- Pivot of a lift crank in a 2 t pallet truck: it swings about 50° on a fixed Ø25 pin, slowly, at each lift.
- Zero: middle of its length, on the pin's axis; mm.
- The pin is held in two plates whose inner faces are 144 apart.
- It runs in two flanged bushes, 25 x 28 and 20 long under a 1.5 flange, one pressed into each end.
- Two crank plates, 12 thick, are welded round it at 13.5 to 25.5 either side of the middle. Their holes are cut to suit.
- Between those plates a rod eye of Ø38 turns about an axis 40 away.
- Force on the pin: 38 kN at the rated load, 55 kN at the relief valve.
- Two hubs sit 500 apart on one welded crank, and must line up.
- 600 a year.

The rod eye sets the outside. With 40 between the axes and 19 taken by the eye, the hub's radius must stay under 21. I take Ø40, which leaves 1 mm.

The bushes need a bore of 28, so the wall is 6. The load enters at the crank plates and leaves at the bushes, about 40 further out. At the relief valve that is 27.5 kN x 40.5 mm on 4,775 mm³, or 233 MPa. S355 carries that; S235 would be at its yield.

The length is 140. With both flanges it fills 143 of the 144 between the plates.

Welding pulls the hubs out of line. So they are sawn long from thick tube, and faced, drilled and reamed in line once the crank is welded. A 0.5 lead-in at each end starts the bushes.

CAD program (FreeCAD, mm):

```python
"""Crank hub. Both hubs are faced, and bored in line, after the crank is welded."""

import FreeCAD as App
import Part
from FreeCAD import Vector

CRANK_TUBE = 40
HUB_HALF = 70
LEAD_IN = 0.5
BUSH_OD = {16: 18, 20: 23, 25: 28}
Z = Vector(0, 0, 1)


def bores(body, d, span):
    """Reamed holes with a lead-in at each end."""
    low, high = span
    body = body.cut(Part.makeCylinder(d / 2, high - low, Z * low, Z))
    for at, way in ((low, 1), (high, -1)):
        body = body.cut(Part.makeCone(d / 2 + LEAD_IN, d / 2 - LEAD_IN, 2 * LEAD_IN, Z * at, Z * way))
    return body


hub = Part.makeCylinder(CRANK_TUBE / 2, 2 * HUB_HALF, Vector(0, 0, -HUB_HALF))
hub = bores(hub, BUSH_OD[25], (-HUB_HALF, HUB_HALF))

result = hub.removeSplitter()
Part.show(result)
```
